A bag holder with a 12 mm socket plugs onto an upright peg on a diluter's weighing pan, and staff lift it off for cleaning several times a day. The peg sits on an M5 stud that stands 13.5 mm above the pan, between two lips 38 mm apart, with only 2 mm free below the pan, and carries 25 N, or 100 N when someone leans on the holder. It must not unscrew when the holder is twisted, must lock at whatever angle it comes to rest, and is wetted by salty diluent; 300 are needed a year.

Twisting the holder would unscrew a plain peg, and a lock nut below the pan would be out of reach. So the peg has a rim, 30 mm across and 8.5 mm high, with an M3 screw through it, 9.7 mm off the axis. The screw bears on the pan, lifts one side of the rim and jams the M5 thread. That works at any angle.

The screw is an M3 x 5, and its head sits in a counterbore, 6 mm across and 4 mm deep, which clears the pin by 0.8 mm. A counterbore only as deep as the 3 mm head would be too shallow: 5.5 mm of rim would be left under it, so an M3 x 5 screw would stop short of the pan, and the head of an M3 x 6 would stand 0.5 mm above the rim, where the holder can land on it. At 4 mm deep, 4.5 mm of rim are left, so the M3 x 5 meets the pan with 0.5 mm of travel left to lift the rim, and its head lies 0.5 mm below the rim's top. The rim leaves 4 mm to each lip of the pan.

Acetal suits the wet and slides easily in the holder's socket, given some play. A 12 mm pin would have none in the 12 mm socket, so the pin is turned to 11.9 mm, +0/-0.05, which leaves 0.1 to 0.15 mm. The peg is turned from bar, 38 mm high, with a 4 mm radius at the top to guide the socket on. Its M5 thread is 16 mm deep, so the stud's 13.5 mm engage fully and the rim, not the stud's end, rests on the pan.

CAD program (OpenSCAD, mm):

```openscad
// Peg. Carries the bag holder. It screws onto the pan's stud; an offset screw in its rim bears on the pan, and locks it at any angle.

$fn = 96;
eps = 0.01;

CORE = 4.2;  // M5
BREAK = 0.4;
CHIP_ROOM = 2;  // drilled under a blind thread
DRILL_POINT = 0.3;  // length of a drill's cone, in diameters
PEG_D = 11.9;  // the pin is turned +0/-0.05, for play in the holder's 12 mm socket
PEG_H = 38;
PEG_R = 4;
PEG_RIM_D = 30;
PEG_RIM = 8.5;
PEG_SCREW = [9.5, 2];
PEG_THREAD = 16;
PEG_SINK = [6, 4];  // sinks the head of an M3 x 5 screw that bears on the pan

// Blind hole that runs up from z = 0 and ends in the drill's point.
module drilled(d, depth, core, deeper) {
    rotate_extrude()
        polygon([
            [0, -eps],
            [d / 2, -eps],
            [d / 2, depth],
            [core / 2, depth],
            [core / 2, depth + deeper],
            [0, depth + deeper + DRILL_POINT * core]
        ]);
}

// Rim and pin, with the rim's edge broken and the pin's end rounded.
module body() {
    rotate_extrude()
        polygon([
            [0, 0],
            [PEG_RIM_D / 2, 0],
            [PEG_RIM_D / 2, PEG_RIM - BREAK],
            [PEG_RIM_D / 2 - BREAK, PEG_RIM],
            [PEG_D / 2, PEG_RIM],
            for (i = [0 : 24])
                let (a = i * 90 / 24)
                [PEG_D / 2 - PEG_R + PEG_R * cos(a), PEG_H - PEG_R + PEG_R * sin(a)],
            [0, PEG_H]
        ]);
}

difference() {
    body();
    drilled(5, PEG_THREAD, CORE, CHIP_ROOM);
    translate(PEG_SCREW) {
        translate([0, 0, -eps])
            cylinder(d = 3, h = PEG_RIM + 2 * eps);
        translate([0, 0, PEG_RIM - PEG_SINK[1]])
            cylinder(d = PEG_SINK[0], h = PEG_SINK[1] + eps);
    }
}
```
